Four battery modules slide into a dry steel pod of 632 mm bore on a long aluminium rack, about 830 kg in all, and the rack needs an end at each side that keeps it central and, at the fore end, fixes it to a stop ring. From the pod's axis the rack's tray has its upper face 165 mm below, two upright braces 10 mm thick stand 150 mm to each side, and the stop ring has four 14 mm holes on a 530 mm circle, at 45° to the vertical. Cables of up to 18 mm pass through near the axis, the vehicle pitches by 30°, and four ends are wanted a year.

The end is a disc cut from 15 mm 5052-H32 plate, an aluminium that welds well to the tray and braces and stays bare in the dry pod. At 626 mm across it has 3 mm of play all round, so the rack slides in although a long tube's bore is never quite true.

Pitched by 30° the rack pulls along the pod with 830 × 9.81 × 0.5 = 4.1 kN. Four M8 screws take about 1 kN each, in threads tapped through the disc. The stop's wide holes let them meet wherever the rack comes to lie, and a washer 50 mm across and 4 mm thick under each 13 mm head keeps it from slipping through.

A 260 mm opening passes the cables and leaves room for a hand at the plugs. It sits 60 mm above the axis, so 95 mm of plate remain between it and the tray, and it clears the braces by 15 mm. Fore and aft ends are cut alike, and the aft one doesn't use its threads.

CAD program (build123d, mm):

```python
"""Rack end."""

import math
from build123d import *

POD_D = 660
POD_T = 14
RACK_PCD = 530
RACK_PLAY = 3
POD_BORE = POD_D - 2 * POD_T
DISC_T = 15


def polar(radius, angle, about=(0, 0)):
    return about[0] + radius * math.cos(math.radians(angle)), about[1] + radius * math.sin(math.radians(angle))


def circle_of(pcd, count, first=0):
    return [polar(pcd / 2, first + k * 360 / count) for k in range(count)]


def ring(od, bore, holes=(), hole=0):
    with BuildSketch() as sketch:
        Circle(od / 2)
        if bore:
            Circle(bore / 2, mode=Mode.SUBTRACT)
        if holes:
            with Locations(*holes):
                Circle(hole / 2, mode=Mode.SUBTRACT)
    return sketch.sketch


def boss(d, z0, z1, at=(0, 0), mode=Mode.ADD):
    with Locations((*at, (z0 + z1) / 2)):
        Cylinder(d / 2, abs(z1 - z0), mode=mode)


RACK_HOLES = circle_of(RACK_PCD, 4, 45)

with BuildPart() as end:
    extrude(ring(POD_BORE - 2 * RACK_PLAY, 0, RACK_HOLES, 8), DISC_T)
    boss(260, 0, DISC_T, (0, 60), Mode.SUBTRACT)

result = end.part
```
